- Hangs a yellow TT gear motor, with its wheel, from a rover's frame rail.
- Datum: the motor shaft's axis, where it leaves the gearbox's inner face.
- Gearbox: 22.4 mm wide; two 3 mm holes 20.5 mm up, 17.5 mm apart; a 4 mm locating nub 11 mm up, 1.6 mm high; a 7 mm collar round the shaft.
- Rail: top face 28 mm up, 8 mm wide, with its near side 12.6 mm inboard. Two vertical M4 holes 16.6 mm inboard, 8 mm apart along the rail.
- An upright post may stand 20.6 mm inboard, against the rail's far side.
- Load: 8 N up at the wheel's middle, 42.4 mm outboard of the datum; 0.2 N m stall torque.
- 4,000 a year.

One upright face for the gearbox and one flange on top of the rail: an L from 2 mm 5052, laser-cut and bent once. 5052 bends well at an inside radius of one thickness.

The wheel's load lifts the flange, so it bends most at the M4 holes: 8 × 59 = 470 N mm on (26 − 8.4) × 2² / 6 = 11.7 mm³, or 40 MPa. The sheet yields at about 160.

The bracket is 26 mm wide, which leaves 2.6 mm outside the gearbox screws; at the gearbox's own width it would be 0.8. An 8 mm hole clears the shaft's collar, and a 4.5 mm hole takes the nub, which is shorter than the sheet is thick. The flange ends 20.4 mm inboard, 0.2 mm short of the post. The bracket is symmetrical, so one part serves all four corners.

The model, in build123d:

```python
"""Motor bracket."""

from functools import cache
from build123d import *

GRID = 8
BEAM_HOLE = 4.2
M3_HOLE = 3.2
SHEET = 2
CORNER = 2
FRAME_Z = 60
FRAME_W = 120
RAIL_X = (FRAME_W - GRID) / 2
FRAME_TOP = FRAME_Z + GRID
WHEEL_R = 40
MOTOR_X = 82
TT_T = 18.8
TT_BOLT_UP, TT_BOLT_SPAN, TT_NUB_UP = 20.5, 17.5, 11  # mounting face of the TT gear motor
BRACKET_W, BRACKET_BELOW, BRACKET_CORNER, BRACKET_SHAFT_HOLE, BRACKET_NUB_HOLE = 26, 9, 4, 8, 4.5
BRACKET_TOP = FRAME_TOP + SHEET
BRACKET_UP = BRACKET_TOP - WHEEL_R
BRACKET_BOLT = MOTOR_X - TT_T / 2 - RAIL_X
BRACKET_REACH = BRACKET_BOLT + 3.8


def bent_section(outside, inside, plane, thickness):
    """The edge of a bent sheet, between the corners of its two faces; the inside radius is one thickness."""
    with BuildSketch(plane) as sketch:
        with BuildLine():
            FilletPolyline(*outside, radius=2 * thickness)
            FilletPolyline(*inside, radius=thickness)
            Line(outside[0], inside[0])
            Line(outside[-1], inside[-1])
        make_face()
    return sketch.sketch


@cache
def make_motor_bracket():
    """The gearbox lies on z = 0 with its shaft on the origin; x is up, and the flange lies on the rail."""
    section = bent_section([(-BRACKET_BELOW, 0), (BRACKET_UP, 0), (BRACKET_UP, BRACKET_REACH)], [(-BRACKET_BELOW, SHEET), (BRACKET_UP - SHEET, SHEET), (BRACKET_UP - SHEET, BRACKET_REACH)], Plane.XZ, SHEET)
    with BuildPart() as part:
        extrude(section, BRACKET_W / 2, both=True)
        fillet(part.edges().filter_by(Axis.Z).group_by(Axis.X)[0], BRACKET_CORNER)
        fillet(part.edges().filter_by(Axis.X).group_by(Axis.Z)[-1], CORNER)
        with BuildSketch():
            Circle(BRACKET_SHAFT_HOLE / 2)
            with Locations((TT_NUB_UP, 0)):
                Circle(BRACKET_NUB_HOLE / 2)
            with Locations((TT_BOLT_UP, -TT_BOLT_SPAN / 2), (TT_BOLT_UP, TT_BOLT_SPAN / 2)):
                Circle(M3_HOLE / 2)
        extrude(amount=SHEET, mode=Mode.SUBTRACT)
        with BuildSketch(Plane.YZ.offset(BRACKET_UP)):
            with Locations((-GRID / 2, BRACKET_BOLT), (GRID / 2, BRACKET_BOLT)):
                Circle(BEAM_HOLE / 2)
        extrude(amount=-SHEET, mode=Mode.SUBTRACT)
    return part.part


result = make_motor_bracket()
```
